On this drone each lift motor must come off its pod together with its cables and plug. A removable piece between motor and pod makes that possible. Datum: the motor's axis, on the pod's top face; y toward the wing, in mm.
- Pod top: 22 x 38, with M2 inserts at x ±7.5, y ±14. The pod is open beneath the motor and out to y −17.5.
- Motor base: four M3 threads on a ⌀16 circle, at 45° to the axes, 3.2 deep, screwed from below with M3 x 6 button heads (⌀5.7). The shaft's end and clip, ⌀6, sit at the middle of the base.
- The motor's cables leave at y −8 and go down into the pod. Their plug, 11.6 x 5.2, must pass through as well.
- Thrust up to 9 N, torque up to 0.19 N m.
- 200 a year.

The motor is screwed on from below and the plate to the pod from above, so both sets of screws can be reached in turn. Thickness follows from the M3 x 6 screws: 3 mm under the heads leaves 3 mm of thread in a base 3.2 mm deep. Another 1 mm recesses part of each head, which makes the plate 4 mm.

It covers the pod's 22 x 38 mm top. Four countersunk M2 screws, 15 x 28 mm apart, sit flush. Even 9 N of thrust is a small load for them.

The plug goes through on edge: a slot 6.2 mm wide runs from the middle to y −17.5, enough for 11.6 x 5.2 mm. It leaves 0.9 mm beside the nearest M3 holes, whose head recesses open into it, and 1.5 mm at the plate's end. A ⌀7 hole clears the shaft's end.

Laser-sintered PA12 gives holes, recesses and slot in one step, and the upper edge is chamfered 0.8 mm.

The part in FreeCAD (millimetres):

```python
"""Motor plate."""

import math
import FreeCAD as App
import Part
from FreeCAD import Vector

SIDES = (1, -1)  # left, right
CLEARANCE = {2: 2.3, 2.5: 2.8, 3: 3.3}
BUTTON_HEAD = {2: (4, 1.6), 2.5: (4.7, 1.4), 3: (5.7, 1.65)}  # ISO 7045 for M2, ISO 7380 above: across, high
SUNK_HEAD_D = 4.5  # ISO 10642 M2
POD_BOX = (22, 38)
PLATE_T, PLATE_SCREWS, PLATE_CORNER = 4, (15, 28), 3
PLATE_SLOT_W, PLATE_SLOT_END, MOTOR_GRIP = 6.2, -17.5, 3  # the slot lets the motor's plug through; the plate under its screws
LIFT_MOTOR = dict(d=27.5, bell=(6, 15.5), top=18, shaft=31, holes=(8, 8), stator=(22, 7), stack_z=7.2, hub_h=6, lead=-1, seam=0)


def sin(angle):
    return math.sin(math.radians(angle))


def cos(angle):
    return math.cos(math.radians(angle))


def corners(size):
    return [Vector(i * size[0] / 2, j * size[1] / 2, 0) for i in SIDES for j in SIDES]


def rounded_box(width, length, height, radius, y=0):
    box = Part.makeBox(width, length, height, Vector(-width / 2, y - length / 2, 0))
    upright = [e for e in box.Edges if e.BoundBox.ZLength > height / 2]
    return box.makeFillet(radius, upright)


def posts(places, d, z0, z1):
    return [Part.makeCylinder(d / 2, z1 - z0, p + Vector(0, 0, z0)) for p in places]


def sunk_holes(places, grip):
    """For countersunk M2 screws whose heads end so far over each place."""
    z = grip + 1 - SUNK_HEAD_D / 2
    heads = [Part.makeCone(1, SUNK_HEAD_D / 2, SUNK_HEAD_D / 2 - 1, p + Vector(0, 0, z)) for p in places]
    return posts(places, CLEARANCE[2], -1, grip) + heads


def motor_holes(motor):
    return [Vector(r * cos(a), r * sin(a), 0) for a, r in zip(range(45, 360, 90), motor["holes"] * 2)]


holes = motor_holes(LIFT_MOTOR)
piece = rounded_box(*POD_BOX, PLATE_T, PLATE_CORNER)
top_edges = [e for e in piece.Edges if abs(e.CenterOfMass.z - PLATE_T) < 1e-4]
piece = piece.makeChamfer(0.8, top_edges)

cuts = sunk_holes(corners(PLATE_SCREWS), PLATE_T)
cuts += posts(holes, CLEARANCE[3], 0, PLATE_T)
cuts += posts(holes, BUTTON_HEAD[3][0] + 0.4, 0, PLATE_T - MOTOR_GRIP)
cuts += posts([Vector(0, 0, 0)], 7, 0, PLATE_T)
cuts.append(rounded_box(PLATE_SLOT_W, -PLATE_SLOT_END, PLATE_T, 1, y=PLATE_SLOT_END / 2))
for tool in cuts:
    piece = piece.cut(tool)

result = piece.removeSplitter()
Part.show(result)
```
